Samples and glassware stand on this part inside a laboratory vacuum oven.

- Chamber: 286 mm square bore, 440 mm deep, with 32 mm radii along its four long corners. There are no rails or brackets.
- Level surface at least 230 × 370 mm, with 175 mm free above it.
- Load: 100 N, spread.
- A sprung sensor block presses up on the underside with 2.8 N. Its flat top is 81 mm above the chamber floor, 50 mm left of centre and 191 to 216 mm behind the rim. The part must not lift.
- It slides in and out by hand over a rubber seal that stands 2.5 mm above the floor at the mouth.
- Up to 220 °C, in vacuum with water and solvent vapour. No paint or zinc; it must wipe clean.
- 400 are needed a year.

With no rails in the chamber, the shelf stands on its own legs. It is one piece of 2 mm 5052 aluminium, laser-cut and folded, and left bare for the vacuum. Aluminium also spreads heat along the surface, which no air will do here.

The top is 264 × 410 mm, about 256 mm of it flat between the bends. Spanning 260 mm between the legs, 100 N gives (100 × 260 / 8) × 6 / (410 × 2²) = 12 MPa.

The legs drop 83 mm, which puts the underside at the sensor's 81 mm. The shelf weighs about 9.5 N, so 2.8 N cannot lift it.

The lowest 21 mm of each leg turns inward at 45°. The edges meet the floor 111 mm from centre, just where the corner radii begin, so a shelf pushed sideways meets a rising curve. Both ends of each toe are cut back 6 mm over a length of 15 mm. That makes a ramp about 4 mm high, enough to climb the 2.5 mm seal.

The model, in OpenSCAD:

```openscad
// Shelf. The origin is the middle of the top surface's front edge, 83 above the chamber's floor
// and 18 behind its rim; y runs to the back, z up. AXIS_Z (the chamber's axis) and SHELF_Z are heights above the bench.

$fn = 96;

AXIS_Z = 300;
BORE = 286;
SHELF_W = 264;
SHELF_L = 410;
SHELF_T = 2;
SHELF_TOE = 21;
SHELF_Z = 240;
TOE_RAMP_L = 15;
TOE_RAMP_W = 6;
eps = 0.01;

x = SHELF_W / 2;
drop = AXIS_Z - BORE / 2 - SHELF_Z;
bend = 2 * SHELF_T;  // outside radius; the inside radius is SHELF_T

function arc(c, r, from, to, n = 24) =
    [for (i = [0:n]) let (a = from + (to - from) * i / n) c + r * [cos(a), sin(a)]];

// Right half of the bent sheet's section, from the toe up to the middle of the top
module half_section() {
    toe = [x - SHELF_TOE, drop];
    low = [x - bend, drop + SHELF_TOE + bend * tan(22.5)];
    high = [x - bend, -bend];
    polygon(concat(
        [toe],
        arc(low, bend, -45, 0),
        arc(high, bend, 0, 90),
        [[-eps, 0], [-eps, -SHELF_T]],
        arc(high, bend - SHELF_T, 90, 0),
        arc(low, bend - SHELF_T, 0, -45),
        [toe + SHELF_T * [-cos(45), sin(45)]]
    ));
}

module toe_ramp() {
    translate([x - SHELF_TOE, 0, drop])
        rotate([0, 45, 0])
            rotate([90, 0, 90])
                linear_extrude(2 * (SHELF_T + eps), center = true)
                    polygon([
                        [-eps, -eps],
                        [TOE_RAMP_L + eps * TOE_RAMP_L / TOE_RAMP_W, -eps],
                        [-eps, TOE_RAMP_W + eps * TOE_RAMP_W / TOE_RAMP_L]
                    ]);
}

difference() {
    translate([0, SHELF_L, 0])
        rotate([90, 0, 0])
            linear_extrude(SHELF_L)
                union() {
                    half_section();
                    mirror([1, 0]) half_section();
                }
    // the toes' ends ride over the gasket
    for (side = [0, 1])
        mirror([side, 0, 0]) {
            toe_ramp();
            translate([0, SHELF_L, 0]) mirror([0, 1, 0]) toe_ramp();
        }
}
```
